Five terminals, with up to 400 V between them, need holding, and keeping apart, inside a plug. Heights are from the housing's seat face, on which your part rests.

The terminals are 11 mm barrels, 72° apart on a 30.3 mm circle, ending at 17.2 mm. Cores enter from behind through 4.5 mm bores, which lie 13.15 mm from the plug's axis. Each barrel has two M4 × 8 slotted screws, at 8.2 and 13.7 mm, pointing outward; backed out, their ends reach radius 23. A 3 mm blade works them, and they must not fall out.

Three posts, 7.4 mm across at the foot, end at 8.2 mm. They stand on radius 18.3 at 36°, 180° and -36° from earth, and take 3.5 mm screws. A turning ring's foot, radius 23 to 25.8, lies 0.2 mm below the seat face; you hold it down against 150 N. The ring's wall rises round you at radius 25.8. 50,000 a year, in moulds without lifters.

The part carries about 70 N at its most loaded screw, as the three are unevenly spaced, and sits against warm terminals, so it is moulded in glass-filled, flame-retardant PA6. Every opening draws straight, which allows an open-and-shut mould.

A plate 51.2 mm across and 2.2 mm thick covers the ring's foot by 2.6 mm. Five towers with walls of about 1.7 mm, 1.1 mm at their outer ends, give each barrel its own pocket. The pockets are 17.4 mm deep, so the barrels have 0.2 mm of play under a 1.8 mm roof. Funnels in the roof lead the cores into their bores and keep stray strands together.

Channels 4.6 mm wide let the terminal screws back out. The driver slots in front of them are 3.2 mm wide: the 3 mm blade passes and the 4 mm screw does not. They run out at the rear end so that the tool can form them, but they shut off at only 0.6°, and those faces will wear.

CAD program (build123d, mm):

```python
"""Contact carrier. It stands on the seat face at z = 0, earth toward +x; sizes that end in _X run from the plug's mouth."""

from math import radians, tan
from build123d import *

DRAFT, PLAY, ROOT = 0.6, 0.2, 0.5  # draft, running play and root radius of the mouldings
GATE_FLAT = 0.5  # a flat that sinks the gate under the plate's rim
UP = (Align.CENTER, Align.CENTER, Align.MIN)
OUT = (Align.MIN, Align.CENTER)
POLES = 5
PIN_CIRCLE_R = 30.3 / 2
SEAT_X = 51.8
POST_X = 60
POST_CIRCLE_R = 18.3
POST_ANGLES = (36, 180, -36)
BARREL_X = 69
WIRE_D = 4.5
WIRE_AT = -2  # the bore lies off centre, which leaves the screws 1.3 diameters of thread
TERMINAL_X = (60, 65.5)
SET_D = 4
SCREW_HOLE = 3.9
PLATE_R, PLATE_T, CARRIER_R = 25.6, 2.2, 24.6  # the plate traps the swivel ring
POCKET_R, POCKET_LEAD, TOWER_R, ROOF_T = 5.8, 0.6, 7.5, 1.8
CHANNEL_W, CHANNEL_R, SLOT_W = 4.6, 23.5, 3.2  # the slots pass a 3 mm blade
HUB_R, HUB_BORE_R, HUB_T = 5.7, 3.9, 2.5
POCKET_H = BARREL_X + PLAY - SEAT_X


def lean(height):
    return height * tan(radians(DRAFT))


def posts():
    return Locations([Rot(0, 0, angle) * Pos(POST_CIRCLE_R, 0, 0) for angle in POST_ANGLES])


def carrier_room():
    """Five terminal pockets with screw channels and a lead-in, and the hollows of the three hubs."""
    with BuildPart() as pocket:
        for z, wider in ((0, POCKET_LEAD / 2), (POCKET_LEAD, 0), (POCKET_H, -lean(POCKET_H))):
            with BuildSketch(Plane.XY.offset(z)):
                Circle(POCKET_R + wider)
                Rectangle(CHANNEL_R - PIN_CIRCLE_R + wider, CHANNEL_W + 2 * wider, align=OUT)
        loft(ruled=True)
    with BuildPart() as room:
        with PolarLocations(PIN_CIRCLE_R, POLES):
            add(pocket.part)
        with BuildSketch(), posts():
            Circle(HUB_BORE_R)
        extrude(amount=POST_X - SEAT_X, taper=DRAFT)
    return room.part


height, slot_z = POCKET_H + ROOF_T, TERMINAL_X[0] - SEAT_X - SET_D / 2
with BuildPart() as carrier:
    with BuildSketch() as towers:
        with PolarLocations(PIN_CIRCLE_R, POLES):
            Circle(TOWER_R)
            Rectangle(PLATE_R - PIN_CIRCLE_R, CHANNEL_W + 2 * (TOWER_R - POCKET_R), align=OUT)
        Circle(CARRIER_R, mode=Mode.INTERSECT)
        fillet(towers.vertices(), 2 * ROOT)
    extrude(amount=height, taper=DRAFT)
    with BuildSketch(), posts():
        Circle(HUB_R)
    extrude(amount=POST_X - SEAT_X + HUB_T, taper=1)
    Cylinder(PLATE_R, PLATE_T, align=UP)
    split(bisect_by=Plane.YZ.offset(GATE_FLAT - PLATE_R))
    fillet([e for w in carrier.faces().filter_by(Plane.XY).sort_by(Axis.Z)[1].inner_wires() for e in w.edges()], ROOT)
    add(carrier_room(), mode=Mode.SUBTRACT)
    with posts():
        Hole(SCREW_HOLE / 2)
    # wire funnels
    with Locations((0, 0, POCKET_H)), PolarLocations(PIN_CIRCLE_R + WIRE_AT, POLES):
        Cone(WIRE_D / 2 + 0.5, WIRE_D / 2 + 1.5, ROOF_T, align=UP, mode=Mode.SUBTRACT)
    # driver slots, narrower than the screws to keep them captive
    with BuildPart(mode=Mode.PRIVATE) as slot:
        with BuildSketch(Plane((CHANNEL_R - 0.3, 0, slot_z))):
            Rectangle(3, SLOT_W, align=OUT)
        extrude(amount=height, taper=-DRAFT)
    with PolarLocations(0, POLES):
        add(slot.part, mode=Mode.SUBTRACT)

result = carrier.part
```
